- Guard over a toothed belt drive in a milling head, taken off to change or tension the belt.
- Datum: lower pulley's axis and the housing's open face.
- Housing outline: x ±72.5, y -43.5 to 268.5, corner radius 5. M6 threads at x ±66, y -37, 161.5 and 262.
- Lower pulley 75 in diameter. Upper pulley 71 over its flanges, 199.9 above, and movable 3 mm up or down. The flange stands 1.7 proud of the open face, the lower pulley 0.5.
- Outside, the head passes close to frames, so every millimetre of thickness counts, and hands and cables brush past.
- No load but knocks. Chips and dust. 25 a year.

The upper pulley's flange stands 1.7 proud, so a plain flat plate would rub on it. I recess the inside by 2.5, which leaves 0.8 of air without a spacer frame. The recess is 81 wide and follows both pulleys, with 5 mm round the upper one, more than its 3 mm of tensioning travel.

The plate is 7 thick, so 4.5 remains over the pulleys, stiff enough that a knock doesn't close the gap. It is milled from 6061: outline, screw notches and rounded edge from outside, then joint face and recess from inside.

The six M6 screws stand in notches 4 deep, open to the edge, so their heads rise only 2 above the cover and chips fall out. The outer rim has a 3 mm radius for hands and cables, but the notches cut it away at the four corners and the two middle screws. Their edges would be left square there, so I break them by 0.5 all round.

The part in build123d (millimetres):

```python
"""Belt cover: x and y from the lower pulley's axis; the housing's open face is at z = 89, and z points outward."""

import math
from build123d import *

Z = Vector(0, 0, 1)
SIDES = (-1, 1)
UP = (Align.CENTER, Align.CENTER, Align.MIN)
CUT = Mode.SUBTRACT
CLEARANCE = {3: 3.4, 4: 4.5, 5: 5.5, 6: 6.6, 8: 9, 10: 11}
COUNTERBORE = {4: 8, 5: 9.5, 6: 11, 8: 14}
COVER_R = 3


def spots(way, points):
    """Places on a joint face whose z points the way that the screw heads face."""
    return [Location(Plane(p, z_dir=way)) for p in points]


HEAD_HALF = 72.5
HEAD_UNDER = -43.5
HEAD_TOP = 268.5
HEAD_R = 5
HEAD_TO = 89
POCKET_R = 10
COVER_T = 7
COVER_GRIP = 3
COVER_EDGE = 6.5
OUTER_SCREWS = spots(Z, [(s * (HEAD_HALF - COVER_EDGE), y, HEAD_TO) for s in SIDES for y in (HEAD_UNDER + COVER_EDGE, 161.5, HEAD_TOP - COVER_EDGE)])
CENTRES = 199.93
BELT_ROOM = 81
COVER_RECESS = 2.5
NOTCH_BREAK = 0.5  # where the notches cut the rounded rim away


def rod(d, z0, z1, places=(Location(),), mode=Mode.ADD):
    with Locations(*[p * Pos(0, 0, min(z0, z1)) for p in places]):
        Cylinder(d / 2, abs(z1 - z0), align=UP, mode=mode)


def hole(d, z0, z1, places=(Location(),)):
    rod(d, z0, z1, places, CUT)


def clear(places, d, grip, sunk=0):
    """Clearance holes over a joint face, with a counterbore from the grip on."""
    hole(CLEARANCE[d], 0, grip, places)
    if sunk:
        hole(COUNTERBORE[d], grip, grip + sunk, places)


def slab(plane, x0, x1, y0, y1, r, z0, z1, mode=Mode.ADD):
    """A rectangle with round corners on a plane, from z0 to z1 along its normal."""
    with BuildSketch(plane.offset(min(z0, z1))) as outline:
        with Locations(((x0 + x1) / 2, (y0 + y1) / 2)):
            RectangleRounded(abs(x1 - x0), abs(y1 - y0), r)
    extrude(outline.sketch, amount=abs(z1 - z0), dir=plane.z_dir, mode=mode)


def soften(body, z, r, keep=lambda edge: True):
    """Rounds the outline of the face at z."""
    face = body.faces().filter_by(Plane.XY).filter_by_position(Axis.Z, z - 0.01, z + 0.01).sort_by(SortBy.AREA)[-1]
    fillet(face.outer_wire().edges().filter_by(keep), r)


def cover_screw_notches(places):
    rows = [place.position.Y for place in places]
    for place in places:
        x, y, z = place.position
        out = math.copysign(1, z)
        below, above = (COVER_EDGE * (3 if y == end else 1) for end in (min(rows), max(rows)))  # at the corners they open to both edges
        slab(Plane.XY, x - math.copysign(COVER_EDGE, x), 2 * x, y - below, y + above, 5, z + out * COVER_GRIP, z + out * COVER_T, CUT)
    clear(places, 6, COVER_GRIP)


def break_notches(body):
    """Breaks the notches' outer edges; a chamfer runs on along smooth neighbours, so one edge of each run is enough."""
    top, ledge = HEAD_TO + COVER_T, HEAD_TO + COVER_GRIP
    walls = body.edges().filter_by(GeomType.CIRCLE).filter_by_position(Axis.Z, top - 0.01, top + 0.01)
    ledges = body.edges().filter_by_position(Axis.Z, ledge - 0.01, ledge + 0.01).filter_by(lambda edge: abs(edge.center().X) > HEAD_HALF - 0.01)
    chamfer(walls + ledges, NOTCH_BREAK)


rounded = True

room = BELT_ROOM / 2
with BuildPart() as cover:
    slab(Plane.XY, -HEAD_HALF, HEAD_HALF, HEAD_UNDER, HEAD_TOP, HEAD_R, HEAD_TO, HEAD_TO + COVER_T)
    if rounded:
        soften(cover, HEAD_TO + COVER_T, COVER_R)
    cover_screw_notches(OUTER_SCREWS)
    if rounded:
        break_notches(cover)
    slab(Plane.XY, -room, room, -room, CENTRES + room, 2 * POCKET_R, HEAD_TO, HEAD_TO + COVER_RECESS, CUT)  # room for the pulleys

result = cover.part
```
